A 21 kg battery pack is pushed by hand into a vehicle's rear bay, and something on the steel floor plate must lead it straight onto its fixing screws. From the pack's final centre, the edges of its 3 mm thick feet lie 226 mm to each side and run 165 mm forwards and back; the floor ends 208 mm behind the centre, and a 210 mm castor opening is centred 345 mm out and 24.5 mm back on each side. Two guides are needed per vehicle, 120 a year, for dry indoor use.

Each guide is a flat strip of 4 mm S235, laser cut and welded to the floor. It is 1 mm thicker than the pack's foot, so the foot runs against a full edge and can't ride over it.

The straight part is 10 mm wide. Set 0.5 mm clear of the foot, its outer edge reaches 236.5 mm from the centre, and the castor opening begins at 240 mm.

The rear end runs 36 mm past the pack and turns outwards by 14 mm. A pack that is offered up 14 mm off centre is still caught. The nose ends 201 mm behind the centre, on the floor plate. The bend in the guiding edge is rounded to 20 mm so that the foot doesn't catch.

The strip is flat and plain on both faces, so one part turned over serves the other side.

CAD program (CadQuery, mm):

```python
"""Battery strip. x = 0 is the edge that guides, y = 0 the middle of the pack."""

import cadquery as cq

BASE_T = 4
BATTERY_L = 330
STRIP_W = 10
STRIP_NOSE = 36
STRIP_FLARE = 14

rear = BATTERY_L / 2

# (x, y, corner radius), anticlockwise
corners = [
    (0, -rear, 2),
    (STRIP_W, -rear, 2),
    (STRIP_W, rear - STRIP_NOSE, 20),
    (STRIP_FLARE + 5, rear + STRIP_NOSE, 2),
    (STRIP_FLARE, rear + STRIP_NOSE, 2),
    (0, rear, 20),
]

strip = (
    cq.Workplane("XY")
    .polyline([(x, y) for x, y, radius in corners])
    .close()
    .extrude(BASE_T / 2, both=True)
)
for x, y, radius in corners:
    strip = strip.edges("|Z").edges(cq.selectors.NearestToPointSelector((x, y, 0))).fillet(radius)

result = strip
```
